A small camera in a monitor's top edge notices whether the user is there. It needs a window that it can see through but that looks like a plain dark spot from outside.

The bezel wall is 2.5 mm thick, with an 8.5 mm round hole. Behind the wall there is room for 5 mm above the hole's centre and 4 mm below it, where the display begins; sideways it is open. The lens is 4.5 mm across and its tip is 3.5 mm behind the bezel's front face. The camera's body, 6.5 mm square, starts 5 mm behind that face.

The window should end flush with the front, and a finger pushing on it must not press it in or bring it onto the lens. Office use, wiped with mild cleaner. 100,000 a year.

Smoked polycarbonate is clear enough for the camera and dark from outside. It is moulded in a polished tool.

A round stem of 8.3 mm fills the hole with 0.1 mm all round and ends flush with the front. Behind the wall is a flange of 18 x 7 mm. Its height keeps it 0.5 mm from the display; its length gives nearly 5 mm on each side of the hole for glue. The glue carries a finger's push.

The flange is 1.2 mm thick, so its back is 3.7 mm behind the front face and the lens tip would just enter it. A 5 mm pocket from behind makes room. It is 2.2 mm deep, leaves a front 1.5 mm thick, and keeps 2 mm between window and lens. It also avoids a thick lump of plastic that would sink and blur the view. The gate sits at the flange's end, out of sight.

The part in FreeCAD (millimetres):

```python
"""Sensor window. Z counts backward from the back of the bezel wall, so the flush front is at z = -2.5."""

import math

import FreeCAD as App
import Part
from FreeCAD import Vector

DRAFT = 1
BEZEL_WALL = 2.5
SENSOR_D = 8.5
WINDOW_FLANGE = (18, 7, 2)

width, height, corner = WINDOW_FLANGE
thickness = 1.2
slope = math.tan(math.radians(DRAFT))
inset = thickness * slope
x = width / 2
y = height / 2

# Two drafted bars form a cross, and quarter cones fill its corners
long_bar = Part.Face(Part.makePolygon([
    Vector(-x, corner - y, 0),
    Vector(x, corner - y, 0),
    Vector(x - inset, corner - y, thickness),
    Vector(inset - x, corner - y, thickness),
    Vector(-x, corner - y, 0),
])).extrude(Vector(0, height - 2 * corner, 0))
cross_bar = Part.Face(Part.makePolygon([
    Vector(corner - x, -y, 0),
    Vector(corner - x, y, 0),
    Vector(corner - x, y - inset, thickness),
    Vector(corner - x, inset - y, thickness),
    Vector(corner - x, -y, 0),
])).extrude(Vector(width - 2 * corner, 0, 0))

corners = []
for sx, sy, angle in ((1, 1, 0), (-1, 1, 90), (-1, -1, 180), (1, -1, 270)):
    cone = Part.makeCone(corner, corner - inset, thickness, Vector(0, 0, 0), Vector(0, 0, 1), 90)
    cone = cone.rotated(Vector(0, 0, 0), Vector(0, 0, 1), angle)
    corners.append(cone.translated(Vector(sx * (x - corner), sy * (y - corner), 0)))

window = long_bar.multiFuse([cross_bar] + corners).removeSplitter()

boss_r = (SENSOR_D - 0.2) / 2
boss = Part.makeCone(boss_r - BEZEL_WALL * slope, boss_r, BEZEL_WALL, Vector(0, 0, -BEZEL_WALL))

pocket_depth = 2.2
pocket = Part.makeCone(
    5 / 2 - pocket_depth * slope, 5 / 2, pocket_depth, Vector(0, 0, thickness - pocket_depth)
)

result = window.fuse(boss).cut(pocket).removeSplitter()
Part.show(result)
```
